Wound on the twelve teeth of a fan motor's core, this piece turns three-phase current from a drive with a 393 V link into 5.3 N·m at 1,250 rpm, against ten magnet poles that give about 0.33 T at 67 mm radius over 50 mm of core. Each insulated tooth measures 13.2 × 54 mm, the teeth stand 30 degrees apart, and the wire has room from 39 to 59 mm radius and 9 mm beyond the insulation at each end. The leads go off at the rear at 47 mm radius, the air may reach 60 °C with condensation, and 4,000 sets a year are wanted.

One coil round each tooth keeps the end turns short and suits a needle winder. Each has 92 turns of 0.85 mm enamelled copper. At 2.7 A, 2,208 conductors × 0.93 × 0.29 T × 2.7 A × 0.05 m × 0.067 m gives 5.4 N·m.

The current density is 2.7 / 0.567 = 4.8 A/mm², moderate for a coil cooled through its core. The coil builds up 3.4 mm at its inner end and 8.7 mm at its outer end, following the wedge between teeth, and leaves about 1 mm to its neighbour. Copper fills 92 × 0.567 / 118 = 44% of that section, which a needle can lay.

The ends rise 8.7 mm, inside the 9 mm allowed. A ring of crossovers at 44 to 50 mm radius joins the coils in star at the rear, where the leads start. Varnish binds the turns and protects them from condensation.

The model, in CadQuery:

```python
"""Winding. Twelve tooth coils of 92 turns, and the ring of crossovers that joins them in star: 5.3 N m at 2.7 A and 104 V a phase."""

from math import radians, tan
import cadquery as cq

SLOTS = 12
STACK_R = 67
STACK_FRONT = -40
STACK_LENGTH = 50
STACK_MIDDLE = STACK_FRONT + STACK_LENGTH / 2
END_PLATE = 2
COIL_SPAN = (39.2, 58.8)
COIL_EYE = 13.2
LEAD_R = 47
LEAD_Z = 20


def ring(bore, outside, z, height):
    return cq.Workplane("XY", origin=(0, 0, z)).circle(outside / 2).circle(bore / 2).extrude(height)


eye = STACK_LENGTH + 2 * END_PLATE
sections = []
for x in COIL_SPAN:
    build = x * tan(radians(180 / SLOTS)) - 0.5 - COIL_EYE / 2
    section = cq.Sketch().rect(COIL_EYE + 2 * build, eye + 2 * build).vertices().fillet(build + 0.5)
    sections.append(section.moved(cq.Location(cq.Vector(0, 0, x))))
coil = (
    cq.Workplane("YZ")
    .placeSketch(*sections)
    .loft()
    .cut(cq.Workplane("XY").box(4 * STACK_R, COIL_EYE, eye))
)

winding = ring(2 * LEAD_R - 6, 2 * LEAD_R + 6, LEAD_Z - STACK_MIDDLE - 4, 4)
for i in range(SLOTS):
    winding = winding.union(coil.rotate((0, 0, 0), (0, 0, 1), i * 360 / SLOTS))

result = winding
```
